An upright behind the chamber of a benchtop coater carries the lid's hinge; sizes are in mm from the hinge axis, x forward and z up. A 6 mm pin holds a 42 mm wide arm between two friction washers, each 2 thick; the deck lies at z -154, where a foot plate fits inside, and the chamber's base begins at x 20.5. A stop block bears on the upright from behind at x 14, with M3 screws at z -23 and -70, and its head comes forward above z -18; a rear cover has M3 screws on both sides at x -8.5, z -84 and -134, and a 5 mm high-tension lead and thinner wires rise inside, tied down at two M3 studs that are welded to the back of the front wall at y -1, z -103 and y 12, z -95 (y from the middle); a 40 N push on the opened lid puts 0.95 kN on the pin and 15 N m on the foot; build 200 a year.

The pin needs two cheeks, the stop needs a wall between them, and the leads need a way in. A channel open to the rear gives all three from one sheet: 2 mm DC01, laser cut and folded to 50 x 31 mm.

Its cheeks stand 46 mm apart, the arm's 42 plus two washers. 

The front wall ends 18 mm below the axis, where the stop's head comes forward. The cheeks run on to 8.5 mm above it, which leaves 5.5 mm of steel over the pin. Where they stand alone, their section modulus is 486 mm3, and they see about 950 x 18 / 486 = 35 MPa. Their two holes are reamed in line after folding, so that the pin fits both.

Pressed-in nuts take the cover's screws, as 2 mm of sheet gives M3 only four turns. The pillar is tumbled, and powder coated once its foot and the leads' two studs are in. The pin's holes, the friction washers' seats round them on the cheeks' inner faces, and all threads are masked meanwhile: a coat of 0.07 mm would narrow the holes by 0.14 mm, and the pin would not enter. It would take as much from the 46 mm between the cheeks, and wear off under the washers.

The part in build123d (millimetres):

```python
"""Pillar."""

from build123d import *

WIDTH = 520
BODY_H = 308
FOOT_H = 20
SHEET, BEND_R = 1.5, 1.2
DECK_Z = FOOT_H + BODY_H
PIVOT_Z = 482
PIN_D = 6
PILLAR_W, PILLAR_T, PILLAR_R, PILLAR_FRONT, PILLAR_BACK = 50, 2, 2, 16, -15
PILLAR_TOP, WEB_TOP, PILLAR_BOTTOM = 8.5, -18, DECK_Z - PIVOT_Z
CHEEK_FRONT = 14.5
PILLAR_COVER_SCREWS = [(-8.5, -84), (-8.5, -134)]
WEB_HOLES, WEB_HOLE_D = [(14, z) for z in (-33.5, -43.5, -123)], 2.5
STOP_SCREWS_Z = (-23, -70)
CLEAR = {3: 3.4, 4: 4.5, 5: 5.5, 6: 6.6}
CLINCH = {3: (4.2, 6.3), 4: (5.4, 7.9), 5: (6.4, 8.7)}  # shank and body of the clinch nuts
DOWN = (Align.CENTER, Align.CENTER, Align.MAX)
Z = Vector(0, 0, 1)


def folded(path, on, thick=SHEET, radius=BEND_R):
    """The section of a folded sheet whose metal lies to the left of the path."""
    points = [Vector(p) for p in path]
    ways = [(b - a).normalized() for a, b in zip(points, points[1:])]
    lefts = [Z.cross(w) for w in (ways[0], *ways, ways[-1])]
    others = [p + (a + b) * (thick / (1 + a.dot(b))) for p, a, b in zip(points, lefts, lefts[1:])]
    with BuildSketch(on) as section:
        Polygon(*points, *others[::-1], align=None)
        for point, other, before, after in zip(points[1:], others[1:], ways, ways[1:]):
            outer, inner = (point, other) if before.cross(after).Z > 0 else (other, point)
            fillet(section.vertices().sort_by_distance(inner)[0], radius)
            fillet(section.vertices().sort_by_distance(outer)[0], radius + thick)
    return section.sketch


def holes(places, diameter, depth=None, on=Plane.XY):
    """Holes into the face "on" of the piece being built; right through it if they have no depth."""
    with Locations(*[on.location * Pos(*p) for p in places]):
        Cylinder(diameter / 2, depth or 4 * WIDTH, align=DOWN if depth else Align.CENTER, mode=Mode.SUBTRACT)


half = PILLAR_W / 2
with BuildPart() as part:
    path = [(PILLAR_BACK, -half), (PILLAR_FRONT, -half), (PILLAR_FRONT, half), (PILLAR_BACK, half)]
    extrude(folded(path, Plane.XY.offset(PILLAR_BOTTOM), PILLAR_T, PILLAR_R), WEB_TOP - PILLAR_BOTTOM, dir=Z)
    with BuildSketch(Plane.XZ.offset(-half), Plane.XZ.offset(half - PILLAR_T)) as cheek:
        flat, relief = PILLAR_FRONT - PILLAR_T - PILLAR_R, WEB_TOP + 1
        Polygon((PILLAR_BACK, WEB_TOP), (flat, WEB_TOP), (flat, relief), (CHEEK_FRONT, relief), (CHEEK_FRONT, PILLAR_TOP), (PILLAR_BACK, PILLAR_TOP), align=None)
        fillet(cheek.vertices().group_by(Axis.Y)[-1], 6)
    extrude(amount=PILLAR_T)
    holes([(0, 0)], PIN_D, on=Plane.XZ)
    holes(PILLAR_COVER_SCREWS, CLINCH[3][0], on=Plane.XZ)
    holes([(0, z) for z in STOP_SCREWS_Z], CLEAR[3], on=Plane.YZ)
    holes(WEB_HOLES, WEB_HOLE_D, on=Plane.YZ)

result = part.part
```
